- Carries a small servo motor in a robot's forearm and lets its belt be tensioned.
- Datum: motor axis at the motor's face; z along the shaft, y in the belt's direction.
- Motor: 40 mm square flange, 30 mm pilot 2.5 mm high, two 4.5 mm holes opposite each other on a 46 mm circle at 45°. Its screws come from the motor's side.
- Pulley: 28 mm across its hub, starting at z 4.5 mm in one of the two places.
- Forearm: a flat seat at z 0, 78 mm in x by 48 mm in y, with a window for the motor and four M3 threads at x ±34, y ±15 mm.
- Adjustment: ±1 mm along y.
- Belt pull: about 65 N at peak.
- Dry, behind a cover. Two per robot, 800 a year.

The motor hangs through the window and its screws come from its own side, so the plate itself has to hold their threads. Steel 5 mm thick gives an M4 seven turns; S235 is ample for 65 N of belt pull.

The outline is 76 × 44 mm. In the 48 mm seat that leaves 2 mm each way, more than the 1 mm of adjustment. The four slots are 3.6 mm wide and 5.6 long, in the belt's direction.

The centre hole is 30.3 mm. It locates the motor's pilot and also passes the 28 mm pulley hub, which reaches half a millimetre into the plate, so motor, plate and pulley can be put together on the bench.

Everything is a flat profile, so it is laser cut. The threads are then drilled and tapped in a jig, and the plate is zinc plated.

The part in CadQuery (millimetres):

```python
"""Wrist motor plate."""

import cadquery as cq

SLOT_W = {3: 3.6, 4: 4.8}  # ISO 273, coarse
WRIST_PLATE = (44, 76, 5)
SLOT = 2

# The flange-mounted AC servo motor
MOTOR_PILOT = 30
MOTOR_CIRCLE = 46
MOTOR_SCREW = 4
MOTOR_SCREWS = 2

WRIST_PLATE_SCREWS = (68, 30)
WRIST_PLATE_SCREW = 3

wide = SLOT_W[WRIST_PLATE_SCREW]

plate = (
    cq.Workplane("XY")
    .box(WRIST_PLATE[1], WRIST_PLATE[0], WRIST_PLATE[2], centered=(True, True, False))
    .edges("|Z")
    .fillet(4)
)

# The pilot hole and the threads that take a motor.
plate = (
    plate.faces(">Z")
    .workplane(origin=(0, 0, 0))
    .hole(MOTOR_PILOT + 0.3)
    .faces(">Z")
    .workplane(origin=(0, 0, 0))
    .polarArray(MOTOR_CIRCLE / 2, 45, 360, MOTOR_SCREWS)
    .hole(MOTOR_SCREW)
)

# Slots along y, which set a belt's tension.
plate = (
    plate.faces(">Z")
    .workplane(origin=(0, 0, 0))
    .rarray(*WRIST_PLATE_SCREWS, 2, 2)
    .slot2D(wide + SLOT, wide, 90)
    .cutThruAll()
)

result = plate
```
